Before a new cartridge flows, the foil behind its nozzle must be pierced. The tool for that stays on the caulking gun, so nobody has to look for a nail.

It turns on a rivet under the barrel's front end, 8.5 mm behind the front face; a bead there stands 3 mm further forward. The rivet's shoulder is 6 mm thick, and the space on it for this part is 3.5 mm high. A spring washer, 12 mm across, presses the part against the barrel, so that it stays where it is put. Stowed, it points backward under the barrel. In use it is swung forward by 180 degrees.

It must reach foil 120 mm deep, through a nozzle opening of 5 mm. The load is a light push by hand. It gets wet, and sealant sticks to it. Number a year: 200,000.

Bent wire makes the shank, the point and the pivot in one piece. I use 3.5 mm C10C wire: it passes a 5 mm opening, fills the height on the rivet, and is soft enough for a tight eye.

The eye is curled to a 6.3 mm bore, which turns freely on the 6 mm shoulder. Its inside radius is near one wire thickness. A short reverse bend at the neck brings the shank in line with the eye's centre, so a push along the pin doesn't twist it round the rivet.

From the rivet the pin reaches 151 mm. Swung forward, that leaves 139 mm beyond the bead, against the 120 mm needed.

The end is ground on one side only, at 30 degrees. The sharp tip lies on the side that faces the barrel, away from the hand when stowed. Zinc plating protects the wire.

CAD program (CadQuery, mm):

```python
"""Puncture pin."""

from math import cos, radians, sin
import cadquery as cq

PIN_D = 3.5
PIN_REACH = 151
POINT_ANGLE = 30
EYE_R, EYE_NECK, EYE_WRAP = 4.9, 60, 275
NECK_X = 2 * EYE_R * sin(radians(EYE_NECK))


def on_eye(angle):
    return (EYE_R * cos(radians(angle)), EYE_R * sin(radians(angle)))


# The eye is centred on the origin and starts where the neck meets it
eye_start = EYE_NECK - 90
neck_mid = (
    NECK_X - EYE_R * sin(radians(EYE_NECK / 2)),
    -EYE_R + EYE_R * cos(radians(EYE_NECK / 2)),
)

path = (
    cq.Workplane("XY")
    .moveTo(PIN_REACH, 0)
    .lineTo(NECK_X, 0)
    .threePointArc(neck_mid, on_eye(eye_start))
    .threePointArc(on_eye(eye_start - EYE_WRAP / 2), on_eye(eye_start - EYE_WRAP))
)

pin = cq.Workplane("YZ", origin=(PIN_REACH, 0, 0)).circle(PIN_D / 2).sweep(path)

# Slanted point
point_plane = cq.Plane(
    origin=(PIN_REACH, 0, PIN_D / 2),
    xDir=(cos(radians(POINT_ANGLE)), 0, sin(radians(POINT_ANGLE))),
    normal=(-sin(radians(POINT_ANGLE)), 0, cos(radians(POINT_ANGLE))),
)
pin = pin.cut(cq.Workplane(point_plane).rect(6 * PIN_D, 6 * PIN_D).extrude(-2 * PIN_D))

result = pin
```
